Two belt stages of a robot's roll drive meet on one short upright shaft, overhung below its bearings. Heights are from the lower bearing's lower face.

- Two 10 x 26 x 8 ball bearings at 0 to 8 and 20 to 28 mm, with a spacer between their inner rings.
- Aluminium pulley at −15 to −5, steel pinion at −33 to −15; both have Ø10 H7 bores and keyways for a 3 x 3 key.
- Peak torque 3.3 N m from pulley to pinion; belt pulls 87 N at −10 and 262 N at −24, in opposite directions.
- Pulleys and inner rings must be held endwise without play; beyond both ends there is room for Ø15.
- A plate with a Ø22 hole lies between −4 and 0.
- Reversing load, dry indoors; 3,000 a year.

The worst bending is at the lower bearing. The pinion's belt alone gives 262 N x 28 mm = 7.3 N m, or 75 MPa in a Ø10 shaft before belt pretension. C45 carries that with room for reversal.

A Ø14 collar, 5 mm long, separates the two sides. Pulley and pinion are clamped against it from below, the bearings from above. The shaft is 60 mm long and stands back 0.5 mm at each end, so the washers under its end screws press on the parts and not on the shaft.

One key serves both pulleys. Its 16 mm seat is centred on their joint, 8 mm in each. It carries 3.3 / 0.005 = 660 N.

The shaft is turned and tapped M5 at both ends, then ground on both seats: Ø10 +0.01/0 for a light press in the bearings, Ø9.99 h6 so that the pulleys slip on. Blackening protects it indoors.

The part in FreeCAD (millimetres):

```python
"""Countershaft.

The part's z = 0 is its lower end, 32.5 below the lower bearing's lower face.
PINION_Z, WHEEL_Z, COUNTER_Z, ROLL_PLATE_Z and BEARING_Z are heights above the robot's table.
"""

import FreeCAD as App
import Part
from FreeCAD import Vector

PITCH = {3: 0.5, 4: 0.7, 5: 0.8, 6: 1, 8: 1.25, 10: 1.5, 12: 1.5}
CORE = {3: 2.5, 4: 3.3, 5: 4.2, 6: 5, 8: 6.8, 10: 8.5, 12: 10.5}
KEY_GRIP = 0.02  # a P9 seat is this much narrower than its key
BREAK = 0.5
PLATE = 4
ROLL_PLATE_Z = 272
PINION_Z, PINION_H, WHEEL_H, JOURNAL, KEY_DEPTH, COUNTER_TAP = 243, 18, 10, 10, 1.8, 10
BEARING_W = 8
BEARING_GAP = 12


def tapped(d, depth, point, direction, through=False):
    """A tapped hole from point along direction, with the drill three pitches deeper."""
    hole = Part.makeCylinder(d / 2, depth, point, direction)
    if not through:
        hole = hole.fuse(Part.makeCylinder(CORE[d] / 2, depth + 3 * PITCH[d], point, direction)).removeSplitter()
    return hole


def turned(outline):
    """A solid of revolution about z through the points (radius, z)."""
    points = [Vector(r, 0, z) for r, z in outline]
    profile = Part.Face(Part.makePolygon(points + points[:1]))
    return profile.revolve(Vector(0, 0, 0), Vector(0, 0, 1), 360)


WHEEL_Z = PINION_Z + PINION_H
BEARING_Z = ROLL_PLATE_Z + PLATE
WHEEL_KEY = (3, 16)
BEARING_SPAN = 2 * BEARING_W + BEARING_GAP
COUNTER_Z, WHEEL_SEAT, COUNTER_COLLAR = PINION_Z + 0.5, JOURNAL - 0.01, 14  # both ends stand back by 0.5, so that the washers clamp pulleys and bearings against the collar
COUNTER_LENGTH, WHEEL_KEY_Z = BEARING_Z + BEARING_SPAN - 0.5 - COUNTER_Z, WHEEL_Z - COUNTER_Z


def counter_outline(stock=0):
    seat, journal, collar, c = WHEEL_SEAT / 2 + stock, JOURNAL / 2 + stock, COUNTER_COLLAR / 2, BREAK  # ground for the pulleys and the 6000 bearings
    z0, z1 = WHEEL_Z + WHEEL_H - COUNTER_Z, BEARING_Z - COUNTER_Z
    return [(0, 0), (seat - c - stock, 0), (seat, c + stock), (seat, z0), (collar, z0), (collar, z1), (journal, z1), (journal, COUNTER_LENGTH - c - stock), (journal - c - stock, COUNTER_LENGTH), (0, COUNTER_LENGTH)]


def key_seat(x, z, width, length):
    """The seat of a round-ended key, which starts at x and lies along z."""
    r = (width - KEY_GRIP) / 2
    low, high = z - length / 2 + r, z + length / 2 - r
    a, b = Vector(x, r, low), Vector(x, r, high)
    c, d = Vector(x, -r, high), Vector(x, -r, low)
    outline = Part.Wire([
        Part.LineSegment(a, b).toShape(),
        Part.Arc(b, Vector(x, 0, high + r), c).toShape(),
        Part.LineSegment(c, d).toShape(),
        Part.Arc(d, Vector(x, 0, low - r), a).toShape(),
    ])
    return Part.Face(outline).extrude(Vector(width, 0, 0))


shaft = turned(counter_outline())
shaft = shaft.cut(key_seat(JOURNAL / 2 - KEY_DEPTH, WHEEL_KEY_Z, *WHEEL_KEY))
shaft = shaft.cut(tapped(5, COUNTER_TAP, Vector(0, 0, COUNTER_LENGTH), Vector(0, 0, -1)))
shaft = shaft.cut(tapped(5, COUNTER_TAP, Vector(0, 0, 0), Vector(0, 0, 1)))

result = shaft
Part.show(result)
```
